In the cage rotor of a spindle motor, a conducting ring at each end joins sixteen copper bars. Two go into every motor, so we need 2,000 a year.

- Bars: round, 1.2 mm thick, on a 12.4 mm circle. They stand 3 mm out of the iron core and are brazed in.
- Core: 14.7 mm across, shrunk on the shaft.
- Shaft: 10.02 mm where the ring sits. At the front, a 13 mm shoulder, its edge chamfered 0.2 mm, bears on the ring and places the rotor.
- End winding: fixed, with a 16 mm bore round the ring.
- Current: the motor has two poles, so the ring carries 1 / (2 x sin(180 / 16 degrees)) = 2.6 times the current of one bar.
- Speed: sized for 80,000 rpm.
- Balance: the rotor is first balanced by taking metal off the rings.

Resistance here turns into heat inside the rotor, where cooling is poorest, so the ring is oxygen-free copper. Oxygen-free grades also braze without turning brittle.

The ring is 3 mm thick, flush with the bars' ends. From its 10.4 mm bore to its 14.7 mm outside it has a section of 6.45 mm², 5.7 times that of a bar. With 2.6 times the current, it is loaded less than half as hard as the bars, which leaves metal for balancing.

The bore stands 0.19 mm clear of the shaft all round, so the core alone makes the shrink fit. The front shoulder still has a face 1.1 mm wide to bear on. The outside equals the core's and clears the end winding by 0.65 mm.

Sixteen through holes of 1.25 mm leave 0.05 mm for the braze. At 80,000 rpm the ring sees about 8,940 x 52.6² = 25 MPa on average if the braze fills the holes. At the bore, where a thick ring is loaded hardest, it is about 31 MPa. Brazing softens the copper, so its strength at speed is to be tested.

It is turned from bar and drilled.

The part in build123d (millimetres):

```python
"""End ring."""

from build123d import *

STATOR_ID = 15
AIR_GAP = 0.15
BARS = 16
BAR_HOLE = 1.25
BAR_CIRCLE = 12.4
RING_L = 3
RING_BORE = 10.4
ROTOR_D = STATOR_ID - 2 * AIR_GAP


def steps(start, *rows, inside=False):
    """Points (diameter, z) of a turned outline from rows (diameter or a cone's two, end station, front chamfer, rear chamfer)."""
    points, z, way = [], 0, 2 if inside else -2
    for d, end, front, rear in [(*row, 0, 0)[:4] for row in rows]:
        (a, b), end = d if isinstance(d, tuple) else (d, d), end - start
        points += [(a + way * front, z), (a, z + front), (b, end - rear), (b + way * rear, end)]
        z = end
    return list(dict.fromkeys((round(d, 3), round(z, 3)) for d, z in points))


def bores(start, *rows):
    return steps(start, *rows, inside=True)


RING_OUT, RING_IN = steps(0, (ROTOR_D, RING_L)), bores(0, (RING_BORE, RING_L))


def section(outside, inside=None):
    """Half the section of a round piece."""
    inside = inside or [(0, outside[0][1]), (0, outside[-1][1])]
    with BuildSketch(Plane.XZ) as sketch:
        Polygon(*[(d / 2, z) for d, z in outside + inside[::-1]], align=None)
    return sketch.sketch


with BuildPart() as ring:
    revolve(section(RING_OUT, RING_IN), Axis.Z)
    with PolarLocations(BAR_CIRCLE / 2, BARS):
        Hole(BAR_HOLE / 2)

result = ring.part
```
